This is a single-use sample plate with 96 open square wells of 2.0 mL, complete in itself. Make 1,000,000 a year, cheaply.

- Base: 127.76 x 85.48 mm, with a flange 2.41 mm high and at least 1.27 mm wide, for a nest of 128.3 x 86.1 mm.
- Wells: 12 x 8 at 9 mm pitch. The first is centred 14.38 mm from the left edge and 11.24 mm from the back.
- Mouths: 8.2 to 8.3 mm square for plug mats, with rims in one plane for film.
- Fill: at least 5 mm below the rim. Total height up to 50 mm.
- Spun full at 3,500 g, samples at 1.1 g/mL, on a flat carrier; steady on a bench.
- Stacks five high on its own kind, with up to 0.5 mm of play a side.
- Sees -80 °C, 121 °C steam, ethanol, DMSO and bleach.
- A central pipette tip must empty the wells.
- Orientation visible.

Polypropylene stands the steam and the solvents, and one injection moulding gives 96 leak-tight cups at this volume. Wells 8.25 mm square and 41 mm deep hold 2.45 mL, so 2.0 mL stands 6.7 mm down. Their 0.5 degree taper releases the cores, and pyramid floors drain to the tip.

Spinning decides the rest. The outer walls have liquid on one side only, so they are 1.5 mm thick. A 1 mm skirt cannot carry the full load of about 11 kN, so a cross of ribs under each floor lands on the carrier. The crosses end 0.2 mm above the base, which leaves the flange alone to stand on a bench.

The flange is recessed 1.2 mm to go over the deck of the plate below. Twelve legs bear on that deck, and eight nibs centre the plate with about 0.4 mm of play a side. The skirt's cut corner marks orientation. The gate sits under the middle crossing, off the wells and the sealing rims.

The model, in CadQuery:

```python
"""Plate. The origin is at the middle of the base's underside; left is -X, the back is +Y and the mouths face +Z."""

import cadquery as cq
from math import atan2, degrees, hypot, radians, sqrt, tan

HEIGHT = 44
DRAFT = 0.5  # wells, feet and ribs
SKIRT_DRAFT = 1  # brings the skirt out to the flange's rim
WALL = 1  # skirt
EDGE_R = 0.4
BASE_L, BASE_W, BASE_R = 127.76, 85.48, 3
FLANGE_H = 2.41
RECESS_H, RECESS_DRAFT = 1.2, 10  # goes over the deck of the plate below
RECESS_R, RECESS_FILLET = 1.7, 0.3
NIB_R, NIB_X, NIB_Y = 0.8, 52, 27  # conical nibs in the recess centre a stack
STACK_PLAY, LEAD_IN = 0.25, 0.5  # a side
DECK_L, DECK_W, DECK_R = 123, 81.4, 1.3
DECK_T = 1
RIM_H = 0.5  # the sealing grid stands proud of the deck
KEY = 6  # cut corner at well H1
DECK_Z = HEIGHT - RIM_H
CEILING_Z = DECK_Z - DECK_T
COLUMNS, ROWS, PITCH = 12, 8, 9
MOUTH, WELL_R = 8.25, 0.4
WELL_DEPTH = 41
FLOOR_H, FLOOR_ANGLE, FLOOR_FLAT = 3, 45, 1.6  # pyramid floor that ends in a small flat
FLOOR_T = 0.9
BLOCK_WALL = 1.5  # the outer walls bear the liquid alone in a centrifuge
BLOCK_R = WELL_R + BLOCK_WALL
BLOCK_L = (COLUMNS - 1) * PITCH + MOUTH + 2 * BLOCK_WALL
BLOCK_W = (ROWS - 1) * PITCH + MOUTH + 2 * BLOCK_WALL
TIP_Z = HEIGHT - WELL_DEPTH - FLOOR_T
BLOCK_Z = TIP_Z + FLOOR_H
GROOVE = 0.8  # flat between the floors' undersides
FOOT_L, FOOT_T, FOOT_Z = 6.6, 1, 0.2
GATE_D, GATE_Z = 3, 4
DIMPLE = 0.9  # left by the cutter that takes the sprue off
RIB_T = 0.65  # at the lower edge
RIB_Z = 12.5  # lower edge
SIDE_RIBS, END_RIBS = (0, 2, 4), (0, 1, 2, 3)  # pitches from the middle, both ways
SIDE_LEGS, END_LEGS = (4,), (2, 3)  # these run on down the skirt and carry a stack
LEG_W = 1.5
CORNER_RIB_T = 1  # at the deck
CORNER_RIB_Z = 31
MARK_D, MARK_X, MARK_Y = 3, 58.5, 3 * PITCH
MARK_DEPTH, DOME_H = 0.15, 0.4
DOME_D, DOME_Y = 2, 38.8
FRONT_DOMES, BACK_DOMES = (-51, 45, 54, 57.5), (-51, -38, 45, 51)
KEY_DOME = (-58, -34.5)


def lean(height, draft=DRAFT):
    """What a drafted face moves sideways over this height."""
    return height * tan(radians(draft))


def both_ways(pitches):
    """Places at these numbers of pitches on each side of the middle."""
    return sorted({side * n * PITCH for n in pitches for side in (-1, 1)})


def hung(shape, z):
    """A feature built upward from z = 0, turned over to hang from height z."""
    return shape.mirror("XY", (0, 0, z / 2))


def rounded(length, width, radius):
    """A rectangle with round corners."""
    return cq.Sketch().rect(length, width).vertices().fillet(radius).reset()


def skirt_outline(z, inset=0):
    """The skirt's section at height z, with its key corner, inset from the outer face."""
    grow = lean(DECK_Z - z, SKIRT_DRAFT) - inset
    return (
        cq.Sketch()
        .rect(DECK_L + 2 * grow, DECK_W + 2 * grow)
        .vertices("<X and <Y")
        .chamfer(KEY + grow * (2 - sqrt(2)))
        .reset()
        .vertices()
        .fillet(DECK_R + max(grow, -WALL / 2))
        .reset()
    )


def well():
    """The room in one well: 2.45 mL to the brim."""
    span = FLOOR_FLAT + 2 * WELL_DEPTH * tan(radians(FLOOR_ANGLE))
    pyramid = cq.Workplane().rect(span, span).extrude(WELL_DEPTH, taper=FLOOR_ANGLE)
    room = (
        cq.Workplane()
        .rect(MOUTH, MOUTH)
        .extrude(WELL_DEPTH, taper=DRAFT)
        .intersect(pyramid)
        .edges("not <Z")
        .fillet(WELL_R)
    )
    return hung(room, HEIGHT)


def well_block():
    """The outside of the wells, with a pyramid and a foot under each floor."""
    block = (
        cq.Workplane()
        .placeSketch(rounded(BLOCK_L, BLOCK_W, BLOCK_R))
        .extrude(HEIGHT - BLOCK_Z, taper=DRAFT)
    )
    top = (0, 0, HEIGHT - BLOCK_Z)
    block = block.union(
        cq.Workplane(origin=top)
        .rarray(PITCH, PITCH, COLUMNS, ROWS)
        .rect(PITCH - GROOVE, PITCH - GROOVE)
        .extrude(FLOOR_H, taper=FLOOR_ANGLE)
    )
    # Feet: they go into the mouths of a stack without touching, and end at the middle of the outer wells
    length, root = (size + 2 * lean(BLOCK_Z - FOOT_Z) for size in (FOOT_L, FOOT_T))
    for arm in ((length, root), (root, length)):
        arms = (
            cq.Sketch()
            .rarray(PITCH, PITCH, COLUMNS, ROWS)
            .rect(*arm)
            .reset()
            .rect((COLUMNS - 1) * PITCH + root, (ROWS - 1) * PITCH + root, mode="i")
        )
        block = block.union(
            cq.Workplane(origin=top).placeSketch(arms).extrude(BLOCK_Z - FOOT_Z, taper=DRAFT)
        )
    # Gate pip
    block = block.union(
        cq.Workplane(origin=top).circle(GATE_D / 2).extrude(BLOCK_Z - GATE_Z, taper=DRAFT)
    )
    return hung(block, HEIGHT)


def webs(xs, ys, bottom):
    """Crossing webs that hang from the deck down to this height."""
    root = RIB_T + 2 * lean(CEILING_Z - bottom)
    grid = (
        cq.Workplane()
        .pushPoints([(x, 0) for x in xs])
        .rect(root, BASE_W)
        .extrude(CEILING_Z - bottom, taper=DRAFT)
    )
    grid = grid.union(
        cq.Workplane()
        .pushPoints([(0, y) for y in ys])
        .rect(BASE_L, root)
        .extrude(CEILING_Z - bottom, taper=DRAFT)
    )
    return hung(grid, CEILING_Z)


def corner_ribs():
    """Short diagonal webs in the three whole corners."""
    reach_x = (DECK_L - 2 * WALL - BLOCK_L) / 2
    reach_y = (DECK_W - 2 * WALL - BLOCK_W) / 2
    length = hypot(reach_x, reach_y) + 4 * BLOCK_WALL
    outline = cq.Sketch()
    for sx, sy in ((-1, 1), (1, 1), (1, -1)):
        middle = (sx * (BLOCK_L + reach_x) / 2, sy * (BLOCK_W + reach_y) / 2)
        angle = degrees(atan2(sy * reach_y, sx * reach_x))
        outline = outline.push([middle]).rect(length, CORNER_RIB_T, angle).reset()
    ribs = cq.Workplane().placeSketch(outline).extrude(CEILING_Z - CORNER_RIB_Z, taper=DRAFT)
    return hung(ribs, CEILING_Z)


def recess():
    """The room in the flange that goes over the plate below, less its nibs."""
    length, width = DECK_L + 2 * STACK_PLAY, DECK_W + 2 * STACK_PLAY
    nib = cq.Solid.makeCone(NIB_R - LEAD_IN, NIB_R, RECESS_H)
    return (
        cq.Workplane()
        .placeSketch(rounded(length + 2 * LEAD_IN, width + 2 * LEAD_IN, RECESS_R))
        .extrude(RECESS_H, taper=RECESS_DRAFT)
        .faces(">Z")
        .edges()
        .fillet(RECESS_FILLET)
        .cut(cq.Workplane().rarray(2 * NIB_X, width + 2 * NIB_R, 2, 2).eachpoint(nib))
        .cut(cq.Workplane().rarray(length + 2 * NIB_R, 2 * NIB_Y, 2, 2).eachpoint(nib))
    )


def hollow():
    """The open room under the deck, less the ribs that stand in it."""
    room = (
        cq.Workplane(origin=(0, 0, RECESS_H))
        .placeSketch(skirt_outline(RECESS_H, WALL))
        .extrude(CEILING_Z - RECESS_H, taper=SKIRT_DRAFT)
    )
    # Legs: what is left of the deep webs beside the skirt
    room = room.cut(webs(both_ways(SIDE_LEGS), both_ways(END_LEGS), RECESS_H))
    room = room.union(
        cq.Workplane(origin=(0, 0, RECESS_H))
        .placeSketch(skirt_outline(RECESS_H, WALL + LEG_W))
        .extrude(RIB_Z - RECESS_H, taper=SKIRT_DRAFT)
    )
    return (
        room.cut(webs(both_ways(SIDE_RIBS), both_ways(END_RIBS), RIB_Z))
        .cut(corner_ribs())
        .union(recess())
    )


def outside():
    """The plate as if it were solid: flange, skirt, deck and sealing grid."""
    flange = (
        cq.Workplane()
        .placeSketch(rounded(BASE_L, BASE_W, BASE_R))
        .extrude(FLANGE_H, taper=DRAFT)
        .faces(">Z")
        .edges()
        .fillet(EDGE_R)
    )
    skirt = (
        cq.Workplane(origin=(0, 0, FLANGE_H))
        .placeSketch(skirt_outline(FLANGE_H))
        .extrude(DECK_Z - FLANGE_H, taper=SKIRT_DRAFT)
        .faces(">Z")
        .edges()
        .fillet(EDGE_R)
    )
    rim = (
        cq.Workplane(origin=(0, 0, DECK_Z))
        .placeSketch(rounded(BLOCK_L, BLOCK_W, BLOCK_R))
        .extrude(RIM_H, taper=DRAFT)
    )
    # Ejector marks
    marks = (
        cq.Workplane(origin=(0, 0, DECK_Z - MARK_DEPTH))
        .rarray(2 * MARK_X, 2 * MARK_Y, 2, 2)
        .circle(MARK_D / 2)
        .extrude(MARK_DEPTH)
    )
    # Domes
    radius = (DOME_D**2 / 4 + DOME_H**2) / (2 * DOME_H)
    places = [KEY_DOME, *[(x, -DOME_Y) for x in FRONT_DOMES], *[(x, DOME_Y) for x in BACK_DOMES]]
    domes = cq.Workplane(origin=(0, 0, DECK_Z + DOME_H - radius)).pushPoints(places).sphere(radius)
    return flange.union(skirt).union(rim).cut(marks).union(domes)


def underside():
    """All the room that is open from below."""
    return hollow().cut(well_block())


plate = (
    outside()
    .cut(underside())
    .cut(cq.Workplane().rarray(PITCH, PITCH, COLUMNS, ROWS).eachpoint(well().val()))
    .cut(cq.Workplane(obj=cq.Solid.makeCone(GATE_D, 0, 2 * DIMPLE, cq.Vector(0, 0, GATE_Z - DIMPLE))))
)

result = plate
```
